Design the foot of a 50 mm signal tower. Datum: the mounting shoulder, up positive.

- Below: a 30 mm hole in 1 to 5 mm panel, a 39 mm washer squeezed to 1.3 mm and a 10 mm tall M30 x 1.5 nut; alternatively a 1/2-14 straight-threaded pipe.
- Inside: an M12 receptacle. Its hexagon flange, 17 across flats and 3 thick, seats at -3.5 on an O-ring; a 16 mm round nut, 3 thick, pulls it down from below.
- Above: a polycarbonate tube, 50 outside, bearing at +25.5. Its tongue is 44 to 47.3 mm in diameter and 2.84 long, with a 3.3 wide keyway and, round its end, a ridge 1 wide and 0.6 high that melts in ultrasonic welding; the joint is permanent.
- An upright circuit board, 42.6 x 1.6, stands on the axis with its foot at +19.5.
- An 11 mm label wraps the outside.

Loads: 100 N sideways at +124; 100 N sideways at -68 on the cordset; 2.25 N m on the nut. Indoors, -20 to +50 °C. 50,000 a year.

The foot must clamp, carry the connector and locate both tube and board, so one ABS injection moulding does it all; ABS also welds to polycarbonate.

The stem is 19 mm long: panel, washer and nut take 16.3. Its thread is moulded in slides, 29.85 over the crests to pass the hole. The 1/2-14 thread is chased afterwards, which spares an unscrewing core. At the thread root the section is 28 outside and 22.4 inside, so the top load gives 100 x 125 / 1,272 = 9.8 MPa.

A 3.5 mm floor carries the receptacle. Twelve ribs, two to each flat of its flange, stop it turning while its nut is tightened.

The waist is about 45 mm across with a 2.35 mm wall, and leaves a band for the label. At the top, a 3 mm deep step with a key takes the tongue. Two ribs with 1.8 mm slots hold the board; funnels 7.6 mm wide lead it in, and ties brace the ribs to the wall.

CAD program (FreeCAD, mm):

```python
"""Base."""

import FreeCAD as App
import Part
from FreeCAD import Vector
import math

body_r, wall = 25, 2
draft = 0.75  # each ring of the body narrows a little
base_h, window_h, pitch = 25.5, 26.7, 40.7
band_h = pitch - window_h
bore_r = 22
lip_r = 23.8
step_h = 3
step_key_r, step_key_w, step_key_h = 23.3, 3, 2
web_z = (band_h - wall) / 2
stem_d, stem_pitch, stem_l = 30, 1.5, 19  # M30 x 1.5
stem_major_d, stem_flank_d, stem_root_d = 29.85, 28.9, 28  # ISO 965, 6g
waist_r, waist_h, heel_r = 22.6, 15.5, 3.5
pipe_d = 21.35
pipe_core_d = 19.2
pipe_l = 9
floor_z, flange_z, shoulder_t, well_r, room_r = -7, -3.5, 3.5, 11.2, 20.3
washer_t = 1.5
washer_squeeze = 0.2
nut_z = washer_squeeze - washer_t
stem_thread_z = nut_z + 0.3  # where the groove ends
m12_d = 12
flange_flats = 17
flange_h = 3
m12_play = 0.1
board_t = 1.6
board_w = 42.6
board_play = 0.2
board_z = base_h - web_z
guide_x, guide_w, guide_t, funnel_w, funnel_h = 16, 10, 1.2, 7.6, 3

origin, x_axis, z_axis = Vector(0, 0, 0), Vector(1, 0, 0), Vector(0, 0, 1)


def lean(height):
    """What the draft takes off a face over this height."""
    return height * math.tan(math.radians(draft))


def half_section(*corners):
    """A profile to revolve about z, from corners (r, z) or (r, z, fillet)."""
    points = [Vector(corner[0], 0, corner[1]) for corner in corners]
    bends = []  # start, middle and end of each corner
    for n, corner in enumerate(corners):
        point = points[n]
        if len(corner) == 2:
            bends.append((point, None, point))
            continue
        radius = corner[2]
        back = (points[n - 1] - point).normalize()
        ahead = (points[(n + 1) % len(points)] - point).normalize()
        half_angle = back.getAngle(ahead) / 2
        reach = radius / math.tan(half_angle)
        inward = (back + ahead).normalize()
        middle = point + inward * (radius / math.sin(half_angle) - radius)
        bends.append((point + back * reach, middle, point + ahead * reach))

    edges = []
    for n, (start, middle, end) in enumerate(bends):
        edges.append(Part.LineSegment(bends[n - 1][2], start).toShape())
        if middle is not None:
            edges.append(Part.Arc(start, middle, end).toShape())
    return Part.Face(Part.Wire(edges))


def weld_step(rim, way):
    """Corners of the step that takes the tube's tongue, from the rim to the level of the board's foot; way: 1 if it opens upward."""
    seat = rim - way * step_h
    return [(lip_r + lean(step_h), rim), (lip_r, seat), (bore_r, seat), (bore_r - lean(web_z - step_h), rim - way * web_z, 0.5)]


def step_key(seat, way):
    """Lies in the keyway of the tube's tongue."""
    corner = Vector(-step_key_w / 2, step_key_r, min(seat, seat + way * step_key_h))
    return Part.makeBox(step_key_w, 2 * (lip_r - step_key_r), step_key_h, corner)


def rib_pair(x, length, width, top, height):
    """Two ribs at -x and x, of this length and width at the top, that widen by half a degree towards their roots."""
    spread = 2 * height * math.tan(math.radians(0.5))
    root_l, root_w = length + spread, width + spread
    rib = Part.makeWedge(
        -root_l / 2, 0, -root_w / 2, -width / 2, -length / 2,
        root_l / 2, height, root_w / 2, width / 2, length / 2,
    )
    rib.rotate(origin, x_axis, 90)  # the wedge narrows along y
    return Part.makeCompound([rib.translated(Vector(rib_x, 0, top - height)) for rib_x in (-x, x)])


def board_guides(floor, way, depth=0):
    """Two ribs whose funnels lead a light board into its slots, and two pads that centre it; their roots lie depth behind the floor."""
    slot = board_t + board_play
    outline = [
        (-slot / 2, 0), (slot / 2, 0), (slot / 2, web_z - funnel_h), (funnel_w / 2, web_z),
        (-funnel_w / 2, web_z), (-slot / 2, web_z - funnel_h), (-slot / 2, 0),
    ]
    funnel = Part.Face(Part.makePolygon([Vector(-body_r, y, z) for y, z in outline])).extrude(Vector(2 * body_r, 0, 0))
    pad_h = web_z - step_h
    pad_x = board_w / 2 + board_play
    pad_end = (bore_r + lip_r) / 2  # inside the wall
    pad = Part.makeBox(pad_end - pad_x, wall, pad_h, Vector(pad_x, -wall / 2, 0))
    ribs = rib_pair(guide_x, guide_t, guide_w, web_z, web_z + depth).cut(funnel)
    guides = Part.makeCompound(ribs.Solids + [pad, pad.rotated(origin, z_axis, 180)])
    return guides.rotated(origin, x_axis, 90 - 90 * way).translated(Vector(0, 0, floor))


def thread_turn(tip_d, flank_d, foot_d, lead):
    """One turn of a right-handed 60 degree ridge or groove, from +x at z = 0; it is half a lead wide at flank_d."""
    tip, foot = (lead / 4 + way * abs(d - flank_d) / 2 * math.tan(math.radians(30)) for way, d in ((-1, tip_d), (1, foot_d)))
    outline = [(tip_d / 2, -tip), (tip_d / 2, tip), (foot_d / 2, foot), (foot_d / 2, -foot), (tip_d / 2, -tip)]
    profile = Part.makePolygon([Vector(r, 0, z) for r, z in outline])
    helix = Part.makeHelix(lead, lead, flank_d / 2)
    return Part.Wire(helix).makePipeShell([profile], True, True)


def thread_groove(root_d, flank_d, mouth_d, lead, start, turns):
    turn = thread_turn(root_d, flank_d, mouth_d, lead)
    return [turn.translated(Vector(0, 0, start + n * lead)) for n in range(turns)]


pipe_end, core_r, stem_r, hole_r = pipe_l - stem_l, pipe_core_d / 2, stem_major_d / 2, m12_d / 2 + m12_play
stem = [(pipe_d / 2, -stem_l), (stem_r - 0.6, -stem_l), (stem_r, 0.6 - stem_l), (stem_r, 0)]
outside = [(waist_r - lean(waist_h), 0, heel_r), (waist_r, waist_h, 1.5),
           (body_r - lean(base_h - waist_h - 1), waist_h + 1, 1.5), (body_r, base_h)]
room = [(room_r, board_z), (room_r - lean(board_z - shoulder_t), shoulder_t, 1.5),
        (well_r + lean(shoulder_t - flange_z), shoulder_t, 1), (well_r, flange_z, 0.5), (hole_r, flange_z), (hole_r, floor_z)]
pipe_bore = [(core_r - lean(floor_z + stem_l), floor_z), (core_r - lean(pipe_l), pipe_end), (pipe_d / 2, pipe_end)]

base = half_section(*stem, *outside, *weld_step(base_h, 1), *room, *pipe_bore).revolve(origin, z_axis, 360)
base = base.fuse(board_guides(board_z, 1, board_z - shoulder_t))
base = base.fuse(step_key(base_h - step_h, 1))

# ties from the guides to the wall
base = base.fuse(rib_pair((guide_x + bore_r) / 2, bore_r - guide_x, guide_t, board_z, board_z - shoulder_t))

# two ribs on each flat of the connector's flange
rib_x = flange_flats / 2 + m12_play + 3 / 2
flange_ribs = Part.makeCompound([
    Part.makeBox(3, guide_t, flange_h, Vector(rib_x - 3 / 2, y - guide_t / 2, flange_z))
    for y in (-3, 3)
])
for n in range(6):
    base = base.fuse(flange_ribs.rotated(origin, z_axis, 30 + 60 * n))
base = base.removeSplitter()

turns = int(stem_l / stem_pitch) + 1
base = base.cut(thread_groove(stem_root_d, stem_flank_d, stem_d, stem_pitch, stem_thread_z - turns * stem_pitch, turns))

result = base
Part.show(result)
```
